The hollow core of a delivery robot's front wheel: it joins a rubber tyre to a hub disc, and a fixed bearing housing reaches into it from the inboard side.

Datum: the hub disc's seating face, measuring inboard along the axis.

- Hub disc: centres the drum in a 167 mm bore that runs 16 mm deep from the datum. Eight M8 bolts on a 134 mm circle, the first at 12°, come from outside and need threads here.
- Hub: 38 mm across, passes through the middle.
- Tyre: bonded on, 204 mm inside, down to 132 mm. It also wraps the outboard shoulder, 5 mm thick, ending flush with the disc's skirt at 16 mm.
- A thin closing disc goes on the inboard end, inside the last 2 mm of the tyre.
- Housing: 50 mm across, from 84 mm inboard.

Load: 265 N at 74 mm, with 265 N sideways at the tread, radius 108; 23 N m of torque. 400 a year.

A round, thin, open cup at 400 a year is a job for metal spinning: one former and no welds. 5052 sheet spins well and doesn't rust under the rubber.

The wall is 2 mm throughout. The nose is 166.3 mm across, so it slips into the 167 mm bore with 0.35 mm all round. At 21 mm it steps out to the 204 mm rim, which leaves the tyre its 5 mm wrap over the shoulder. The outer corners are R6 and the inner neck R3, as the sheet has to flow round them. The rim stops at 130 mm, 2 mm short of the tyre, to leave the closing disc its place.

Eight holes of 10.5 mm take self-clinching M8 nuts, since 2 mm is too thin to tap. The worst tilt is 265 × (74 + 108) mm = 48 N m, about 180 N on the hardest-pulled bolt. A 100 mm centre hole clears the hub and saves weight.

The part in CadQuery (millimetres):

```python
"""Front drum. Z points outboard along the axle; the hub disc's seating face, the brief's datum, is at z = 322."""

import cadquery as cq

tyre_out = 306
tyre_lip = 5
disc_face = 326
disc_t = 4
disc_skirt = 3.5
wheel_bolts, bolt_phase = 8, 12
drum_wall = 2
drum_r = 6
drum_neck_r = 3
drum_hole = 100
drum_play = 0.7
cover_t = 2

d, tyre_in, tread, disc_d, bolt_circle = 216, 190, 6, 174, 134
CLINCH = {4: (5.4, 7.9, 2), 5: (6.4, 8.7, 2), 8: (10.5, 12.7, 5.5)}  # hole, body, height

drum_d = d - 2 * tread
spigot_d = disc_d - 2 * disc_skirt
disc_back = disc_face - disc_t
drum_shoulder = tyre_out - tyre_lip

nose = (spigot_d - drum_play) / 2
rim = drum_d / 2
open_end = tyre_in + cover_t

cup = (
    cq.Workplane("XZ")
    # The drum's outside, from the middle hole to the open end
    .moveTo(drum_hole / 2, disc_back)
    .lineTo(nose - drum_r, disc_back)
    .tangentArcPoint((nose, disc_back - drum_r), relative=False)
    .lineTo(nose, drum_shoulder + drum_neck_r)
    .tangentArcPoint((nose + drum_neck_r, drum_shoulder), relative=False)
    .lineTo(rim - drum_r, drum_shoulder)
    .tangentArcPoint((rim, drum_shoulder - drum_r), relative=False)
    .lineTo(rim, open_end)
    # Its inside, back to the middle hole
    .lineTo(rim - drum_wall, open_end)
    .lineTo(rim - drum_wall, drum_shoulder - drum_r)
    .tangentArcPoint((rim - drum_r, drum_shoulder - drum_wall), relative=False)
    .lineTo(nose + drum_neck_r, drum_shoulder - drum_wall)
    .tangentArcPoint((nose - drum_wall, drum_shoulder + drum_neck_r), relative=False)
    .lineTo(nose - drum_wall, disc_back - drum_r)
    .tangentArcPoint((nose - drum_r, disc_back - drum_wall), relative=False)
    .lineTo(drum_hole / 2, disc_back - drum_wall)
    .close()
    .revolve(360, (0, 0, 0), (0, 1, 0))
)

bolt_holes = (
    cq.Workplane("XY", origin=(0, 0, disc_back))
    .polarArray(bolt_circle / 2, bolt_phase, 360, wheel_bolts)
    .circle(CLINCH[8][0] / 2)
    .extrude(-drum_wall)
)

result = cup.cut(bolt_holes)
```
